A gas strut holds up the lid of a blast cabinet, and its lower end needs an anchor inside, under the roof. Take the centre of the strut's 10 mm ball as datum, x outward, y to the rear, z up. The ball's M6 stud seats on a face at x −11, its thread pointing inward. Two M6 roof screws come down at x 26, y 103 and y 198, through a flat surface at z 75; nothing may stand in front of y 40 at that level, where the sloping front begins. With the lid shut the strut pushes with about 100 N, up and back at 30° from level; with it open, 75 N, down and back at 62°. Grit flies about. 3,000 a year.

The anchor point lies ahead of anything I can screw to, so this is a flat arm with a flange: 3 mm DC01, laser-cut and folded once.

The flange is 49 mm wide and takes the two roof screws. From it the arm runs forward and down to a rounded ear with a 6.6 mm hole. That line is close to the shut strut's, so the 100 N push mostly compresses it. What bends it is the ball, which stands 12.5 mm off the middle of the sheet: 1.25 N·m on the ear, 25 mm wide less its hole, or 28 mm³, is 45 MPa. With the lid open, 75 N acts about 76 mm from the arm's root, but edgewise, where it is 35 mm deep, and adds only 9 MPa.

The inner corners are rounded, up to 30 mm at the knee. It is powder coated, with the screw seats masked.

The part in build123d (millimetres):

```python
"""Strut bracket right. An arm about its ball stud. Its flange lies under the roof, on two of the roof's screws.
The origin is the middle of the stud's hole, on the face that the stud seats on, 11 inward of the ball's centre; x points to the rear, y up and z outward."""

from math import cos, radians, sin, tan
from build123d import *

WIDTH, DEPTH = 1220, 600
SIDE_X, WALL_Y = WIDTH / 2, DEPTH / 2
WAIST_Z, ROOF_Z = 888, 1490
SHEET = 1.5  # inside bend radii are one thickness throughout
WAIST_BOLT_Z, BOLT_INSET = 905, 17
LINER = 1  # the sheet of chutes, baffle and vent hoods
REAR_BOLT_Z, ROOF_BOLT_Y, CORNER_BOLT_Z = (1085, 1270, 1455), (70, 165, 260), 1252
ROOF_LIP_BOLT_X = (100, 300, 500)
ROOF_LIP_BOLT_DROP = 15
M6_HOLE = 6.6
PAN_Z = 318
HOPPER_SLOPE, HOPPER_LEAN = 50, 22.5  # front plate from level, side plates from upright
HOPPER_BOLT_OUT = 16
HOPPER_BOLT_Z, HOPPER_REAR_BOLT_Z = [360 + 112 * k for k in range(5)], (350, 500)
PAN_BOLT_X = (-305, -155, 155, 305)
PAN_BOLT_UP = 13
DRAIN_Y = 240
CHUTE_SLOPE, CHUTE_Z, CHUTE_BOLT_Z, CHUTE_BOLT_Y = 40, 650, 665, (-40, 120)
CHUTE_EDGE_BOLT_Z = (390, 505, 620)
CHUTE_BOLT_IN = 21
CHUTE_FOOT_BOLT_X = 99
VENT_HOOD_AT, VENT_HOOD_TURN, VENT_HOOD_BOLTS = (-462, -128), 17.5, 146
REAR_VENT_AT = (-250, 1186)
LEG_SHEET = 2
LEG_BOLTS = (BOLT_INSET + LEG_SHEET, 142)  # from the leg's corner
LEG_SLOT_Z = 808
BRACE_Z, BRACE_BOLT, BRACKET_BOLTS = 657, 80, (38, 105)
LID_Y = -306.5
LID_Z = 1270
LID_SLOPE = 36
PIANO = dict(length=1216, width=14, sheet=1, radius=3, knuckles=39)
PIANO_BOLT_Y = 19
PIANO_BOLT_X = (-540, -270, 0, 270, 540)
STRUT_X, STRUT_ENDS = 567, ((74, 46), (295, 24))
BALL_HEIGHT = 11
STRUT_BRACKET_SHEET = 3
STRUT_BRACKET_Y = (12, 50, 177)
STRUT_BRACKET_WEB = 18
STRUT_EAR = 12
DOOR_BOTTOM = 922
DOOR_TOP = 1458
HINGE_Y, DOOR_HINGE = 272, dict(length=450, width=25, sheet=1.5, radius=4.5, knuckles=17)
STOP_X = 590
STOP_SHEET = 2
STOP_HOLES = (25, 130)
STRIKE_SHEET = 3
STRIKE_BOLT_X = 570
STRIKE_Z = (1077, 1154)
HATCH_BOLT_X = (-50, 0, 50)
BRACKET_SHEET = 3
FLIP = Rot(180, 0, 0)


def sind(angle):
    return sin(radians(angle))


def cosd(angle):
    return cos(radians(angle))


def tand(angle):
    return tan(radians(angle))


def frame(origin, x, z):
    return Location(Plane(origin, x_dir=x, z_dir=z))


def spot(place, x=0, y=0, z=0):
    """A point of a placed piece, in the product."""
    return (place * Pos(x, y, z)).position


def way(place, x=0, y=0, z=1):
    """A direction of a placed piece, in the product."""
    return spot(place, x, y, z) - spot(place)


def left(place):
    """The place on the left side that answers to one on the right."""
    o, x, z = spot(place), way(place, 1, 0, 0), way(place)
    return frame((-o.X, o.Y, o.Z), (x.X, -x.Y, -x.Z), (-z.X, z.Y, z.Z))


def both(places):
    return [*places, *map(left, places)]


def contour(corners):
    """A closed wire through corners (x, y) or (x, y, radius)."""
    points, runs = [Vector(c[0], c[1]) for c in corners], []
    for k, (corner, point) in enumerate(zip(corners, points)):
        back, on = (points[k - 1] - point).normalized(), (points[(k + 1) % len(points)] - point).normalized()
        radius, half = corner[2] if len(corner) > 2 else 0, back.get_angle(on) / 2
        crown = point + (back + on).normalized() * (radius / sind(half) - radius) if radius else None
        runs.append((point + back * (radius / tand(half)), crown, point + on * (radius / tand(half))))
    edges = []
    for k, (start, crown, end) in enumerate(runs):
        if (start - runs[k - 1][2]).length > 1e-5:
            edges.append(Edge.make_line(runs[k - 1][2], start))
        if crown is not None:
            edges.append(Edge.make_three_point_arc(start, crown, end))
    return Wire(edges)


def inset(corners, by):
    """A counter-clockwise outline with its edges moved inward, all alike or each by its own amount; radii stay concentric."""
    amounts = by if isinstance(by, (list, tuple)) else [by] * len(corners)
    points, moved = [Vector(c[0], c[1]) for c in corners], []
    for k, point in enumerate(points):
        a, b = (point - points[k - 1]).normalized(), (points[(k + 1) % len(points)] - point).normalized()
        point = point + (b * amounts[k - 1] - a * amounts[k]) / a.cross(b).Z
        moved.append((point.X, point.Y, *(r - min(amounts[k - 1], amounts[k]) for r in corners[k][2:])))
    return moved


def oblong(width, height, radius=0, at=(0, 0)):
    return [(at[0] + a * width / 2, at[1] + b * height / 2, *([radius] if radius else [])) for a, b in ((-1, -1), (1, -1), (1, 1), (-1, 1))]


def pad(corners, start, end, at=Location(), mode=Mode.ADD, taper=0):
    """Extrudes an outline between two heights."""
    with BuildSketch(Plane(at).offset(start)) as sketch:
        add(Face(contour(corners)))
    return extrude(sketch.sketch, amount=abs(end - start), dir=way(at) * (end - start), taper=taper, mode=mode)


def boss(diameter, start, end, *places, mode=Mode.ADD):
    with Locations(*[place * Pos(0, 0, (start + end) / 2) for place in places or [Location()]]):
        Cylinder(diameter / 2, abs(end - start), mode=mode)


def bore(diameter, start, end, *places):
    boss(diameter, start, end, *places, mode=Mode.SUBTRACT)


def strip(path, sheet, radius=None):
    """The section of a folded sheet that lies on the left of a path."""
    points = [Vector(*point) for point in path]
    runs = [(b - a).normalized() for a, b in zip(points, points[1:])]
    near, far, inner = [], [], radius or sheet
    for point, a, b in zip(points, [runs[0], *runs], [*runs, runs[-1]]):
        turn, other = a.cross(b).Z, point + Vector(-a.Y - b.Y, a.X + b.X) * (sheet / (1 + a.dot(b)))
        radii = (0, 0) if abs(turn) < 1e-6 else (inner + sheet, inner) if turn > 0 else (inner, inner + sheet)
        near.append((point.X, point.Y, radii[0]))
        far.append((other.X, other.Y, radii[1]))
    return near + far[::-1]


def setback(angle, sheet):
    return (2 if angle > 0 else 1) * sheet * tand(abs(angle) / 2)


def panel(corners, sheet, flanges):
    """A sheet under z = 0 with edge flanges: {edge: ([(angle, length), ...], trim at its start, trim at its end)}. A positive angle folds down."""
    backs = [setback(flanges[k][0][0][0], sheet) if k in flanges else 0 for k in range(len(corners))]
    base = inset(corners, backs)
    pad(base, -sheet, 0)
    for k, (legs, trim_start, trim_end) in flanges.items():
        a, b = Vector(*base[k][:2]), Vector(*base[(k + 1) % len(base)][:2])
        path, heading = [(0, 0), (backs[k], 0)], 0
        for angle, length in legs:
            heading += angle
            path.append((path[-1][0] + length * cosd(heading), path[-1][1] + length * sind(heading)))
        pad(strip(path, sheet), trim_start, (b - a).length - trim_end, frame(a, (b - a).cross(Vector(0, 0, 1)), b - a))


def bolt_holes(place, table, *groups, diameter=M6_HOLE):
    """The holes of the named rows of fasteners, in a piece that stands at place."""
    rows = [fastener for group in groups for fastener in table[group]]
    bore(diameter, -max(grip for _, grip in rows) - 1, 1, *[place.inverse() * head for head, _ in rows])


def row(places, grip):
    return [(place, grip) for place in places]


ALONG_X = frame((0, 0, 0), (0, 1, 0), (1, 0, 0))  # sketch in (y, z)
INNER_X, INNER_Y = SIDE_X - SHEET, WALL_Y - SHEET


def hopper_x(z, inside=0):
    """The hopper's side at a height, so far inside its outer face."""
    return INNER_X - (WAIST_Z - z) * tand(HOPPER_LEAN) - inside / cosd(HOPPER_LEAN)


def chute_x(z):
    """The chute's underside at a height."""
    return hopper_x(CHUTE_Z, SHEET) - (CHUTE_Z - z) / tand(CHUTE_SLOPE)


FRONT = frame((0, -WALL_Y, WAIST_Z), (1, 0, 0), (0, -1, 0))
REAR = frame((0, WALL_Y, WAIST_Z), (-1, 0, 0), (0, 1, 0))
SIDE = frame((SIDE_X, 0, WAIST_Z), (0, 1, 0), (1, 0, 0))
HOPPER_FRONT = frame((0, -INNER_Y, WAIST_Z), (1, 0, 0), (0, -sind(HOPPER_SLOPE), -cosd(HOPPER_SLOPE)))
HOPPER_SIDE = frame((INNER_X, 0, WAIST_Z), (0, 1, 0), (cosd(HOPPER_LEAN), 0, -sind(HOPPER_LEAN)))
PAN = Pos(0, DRAIN_Y, PAN_Z) * FLIP
VENT = HOPPER_FRONT * Pos(*VENT_HOOD_AT) * Rot(0, 0, VENT_HOOD_TURN)


def on_front(x, z, out=0):
    return FRONT * Pos(x, z - WAIST_Z, out)


def on_rear(x, z, out=0):
    return REAR * Pos(-x, z - WAIST_Z, out)


def on_side(y, z, out=0):
    return SIDE * Pos(y, z - WAIST_Z, out)


def on_hopper_front(x, z):
    return HOPPER_FRONT * Pos(x, (z - WAIST_Z) / sind(HOPPER_SLOPE))


def on_hopper_side(y, z):
    return HOPPER_SIDE * Pos(y, (z - WAIST_Z) / cosd(HOPPER_LEAN))


LEG_X, LEG_Y = SIDE_X + LEG_SHEET, WALL_Y + LEG_SHEET
REAR_VENT = on_rear(*REAR_VENT_AT)
LID = Pos(0, LID_Y, LID_Z) * Rot(LID_SLOPE, 0, 0)
PIANO_RISE = PIANO["radius"] - PIANO["sheet"] - SHEET
PIANO_S = (ROOF_Z + PIANO["radius"] - LID_Z - PIANO_RISE * cosd(LID_SLOPE)) / sind(LID_SLOPE)
LID_AXIS = Pos(spot(LID, 0, PIANO_S, PIANO_RISE))
STRUT_FOOT, STRUT_HEAD = (spot(LID, STRUT_X, PIANO_S - down, -under) for down, under in STRUT_ENDS)
FOOT_SEAT, HEAD_SEAT = (Pos(ball) * ALONG_X * Rot(0, 0, lean) * Pos(0, 0, -BALL_HEIGHT) for ball, lean in ((STRUT_FOOT, 0), (STRUT_HEAD, LID_SLOPE)))
DOOR_AXIS = Pos(SIDE_X + DOOR_HINGE["radius"], HINGE_Y, (DOOR_BOTTOM + DOOR_TOP) / 2)
M6 = {
    "hopper front": row(both([on_hopper_front(hopper_x(z) + HOPPER_BOLT_OUT, z) for z in HOPPER_BOLT_Z]), 2 * SHEET),
    "hopper rear": row(both([on_rear(hopper_x(z) + HOPPER_BOLT_OUT, z) for z in HOPPER_REAR_BOLT_Z]), 2 * SHEET),
    "rear legs": row(both([on_rear(hopper_x(z) + HOPPER_BOLT_OUT, z, LEG_SHEET) for z in (BRACE_Z, LEG_SLOT_Z)]), LEG_SHEET + 2 * SHEET),
    "pan front": row([on_hopper_front(x, PAN_Z + PAN_BOLT_UP * sind(HOPPER_SLOPE)) for x in PAN_BOLT_X], 2 * SHEET),
    "pan rear": row([on_rear(x, PAN_Z + PAN_BOLT_UP) for x in PAN_BOLT_X], 2 * SHEET),
    "pan ends": row(both([on_hopper_side(DRAIN_Y, PAN_Z + PAN_BOLT_UP)]), 2 * SHEET),
    "hatch hinge": row([on_rear(x, PAN_Z + PAN_BOLT_UP, SHEET) for x in HATCH_BOLT_X], 3 * SHEET),
    "chutes": row(both([on_hopper_side(y, CHUTE_BOLT_Z) for y in CHUTE_BOLT_Y]), SHEET + LINER),
    "chute rear": row(both([on_rear(chute_x(z) - CHUTE_BOLT_IN, z) for z in CHUTE_EDGE_BOLT_Z]), SHEET + LINER),
    "chute feet": row(both([PAN * Pos(CHUTE_FOOT_BOLT_X, 0)]), SHEET + LINER),
    **{name: row([vent * Pos(*at) for at in oblong(VENT_HOOD_BOLTS, VENT_HOOD_BOLTS)], SHEET + LINER) for name, vent in (("vent hood", VENT), ("rear vent hood", REAR_VENT))},
    "waist": row([on_front(0, WAIST_BOLT_Z), on_rear(0, WAIST_BOLT_Z), *both([on_side(0, WAIST_BOLT_Z)])], 2 * SHEET),
    "corners": row(both([on_rear(SIDE_X - BOLT_INSET, z) for z in REAR_BOLT_Z]), 2 * SHEET),
    "legs": row(both([*[wall(LEG_X - at, WAIST_BOLT_Z, LEG_SHEET) for wall in (on_front, on_rear) for at in LEG_BOLTS],
                      *[on_side(end * (LEG_Y - at), WAIST_BOLT_Z, LEG_SHEET) for end in (-1, 1) for at in LEG_BOLTS]]), LEG_SHEET + 2 * SHEET),
    "braces": row(both([on_side(end * (LEG_Y - BRACE_BOLT), BRACE_Z, LEG_SHEET) for end in (-1, 1)]), 2 * LEG_SHEET),
    "bracket": row([on_front(at - LEG_X, BRACE_Z, LEG_SHEET) for at in BRACKET_BOLTS], LEG_SHEET + BRACKET_SHEET),
    "roof": row(both([Pos(SIDE_X - BOLT_INSET, ROOF_BOLT_Y[2], ROOF_Z)]), 2 * SHEET),
    "roof lip": row(both([on_rear(x, ROOF_Z - ROOF_LIP_BOLT_DROP, SHEET) for x in ROOF_LIP_BOLT_X]), 2 * SHEET),
    "lid hinge": row([LID_AXIS * Pos(x, PIANO_BOLT_Y, PIANO["sheet"] - PIANO["radius"]) for x in PIANO_BOLT_X], PIANO["sheet"] + SHEET),
    "strikes": row(both([on_front(STRIKE_BOLT_X, z, STRIKE_SHEET) for z in STRIKE_Z]), STRIKE_SHEET + 2 * SHEET),
    "door stops": row(both([on_rear(STOP_X - at, spot(DOOR_AXIS).Z, -SHEET) * FLIP for at in STOP_HOLES]), STOP_SHEET + SHEET),
    "strut brackets": row(both([Pos(SIDE_X - BOLT_INSET, y, ROOF_Z) for y in ROOF_BOLT_Y[:2]]), 2 * SHEET + STRUT_BRACKET_SHEET),
    "front corners": row(both([on_front(SIDE_X - BOLT_INSET, CORNER_BOLT_Z)]), 2 * SHEET),
}

ear, top, flange = STRUT_EAR, ROOF_Z - 2 * SHEET - STRUT_BRACKET_SHEET - STRUT_FOOT.Z, SIDE_X - BOLT_INSET + STRUT_EAR - spot(FOOT_SEAT).X
(front, knee, rear), web = (y - STRUT_FOOT.Y for y in STRUT_BRACKET_Y), STRUT_BRACKET_WEB
corners = [(rear, top - web), (rear, top), (front, top), (front, top - web, 8), (-ear, ear / 2, 8), (-ear, -ear, 8), (ear / 2, -ear, 8), (knee, top - 2 * web, 30)]
with BuildPart() as bracket:
    panel(corners, STRUT_BRACKET_SHEET, {1: ([(-90, flange)], 0, 0)})
    bore(M6_HOLE, -STRUT_BRACKET_SHEET, 0)
    bolt_holes(FOOT_SEAT, M6, "strut brackets")

result = bracket.part
```
